Inside an alternator's terminal box, two cross bars hold the board on which the main cables end. The box's side walls are 606 mm apart inside. From the middle between them, the board's M8 bolt is at +200 mm, a fuse block's M5 screw at +235 mm, and an M8 bolt for the frame's earth lead at -150 mm. The fuse block straddles the bar with lips 30.6 mm apart. Board, studs and cables weigh about 10 kg, shared by both bars. The machine's round frame rises to 14.7 mm below the bars' top face. The bars' ends are welded to the side walls. In the wall on the + side, an air slot 6 mm high lies behind the end of the bar that has no fuse block, from 4.7 mm below its top face to 1.3 mm above it. The box opens at the top, so a nut underneath would be hard to hold. Both bars should be the same part, 600 a year.

Nuts underneath would be hard to hold, so the bar itself takes the threads. I use bright-drawn flat S235 bar, 30 x 8 mm, sawn to 606 mm so that its ends meet both walls, to which they are welded. At the air slot only the lowest 3.3 mm of the end touches steel, so that end is welded along its underside. It carries 42 N there, less than 1 MPa in a weld 30 mm long with a 2 mm throat. The three holes are drilled and tapped right through.

The 8 mm thickness gives the M8 bolts a thread as long as their diameter and leaves 6.7 mm above the frame. The 30 mm width fits between the fuse block's lips with 0.6 mm of play. Hot-rolled bar won't do, as it may be 0.75 mm over its width.

Bending is slight. Half the weight, 50 N at 200 mm from the middle, gives 4.3 N m, or 18 MPa across the bolt's hole.

Each bar has all three threads, though the fuse block and the earth lead use only one bar. The earth point is kept free of paint so that its lug touches bare steel.

The part in build123d (millimetres):

```python
"""Stud bearer."""

from functools import cache
from build123d import *

TERMINAL_HALF = 305
TERMINAL_T = 2
STUD_Y = 200
STUD_BEARER = (30, 8)
BEARER_EARTH_Y = -150
FUSE_BLOCK_Y = 269
FUSE_BLOCK_EAR = (-34, 3)
ADD = Mode.ADD
CUT = Mode.SUBTRACT
Z = Vector(0, 0, 1)


def block(x, y, z, mode=ADD, r=0):
    """A block between the limits x, y and z, all its edges rounded by r."""
    x, y, z = sorted(x), sorted(y), sorted(z)
    box = Solid.make_box(x[1] - x[0], y[1] - y[0], z[1] - z[0], Plane((x[0], y[0], z[0])))
    add(box.fillet(r, box.edges()) if r else box, mode=mode)


def bosses(d, places, way, length, mode=ADD):
    add([Solid.make_cylinder(d / 2, length, Plane(p, z_dir=way)) for p in places], mode=mode)


def holes(d, places, way, depth):
    bosses(d, places, way, depth, CUT)


@cache
def make_stud_bearer():
    """Tapped for the stud board, the fuse block and an earth lead"""
    reach, (wide, thick) = TERMINAL_HALF - TERMINAL_T, STUD_BEARER
    with BuildPart() as part:
        block((-wide / 2, wide / 2), (-reach, reach), (-thick, 0))
        holes(8, [(0, STUD_Y, 0), (0, BEARER_EARTH_Y, 0)], -Z, thick)
        holes(5, [(0, FUSE_BLOCK_Y + FUSE_BLOCK_EAR[0], 0)], -Z, thick)
    return part.part


result = make_stud_bearer()
```
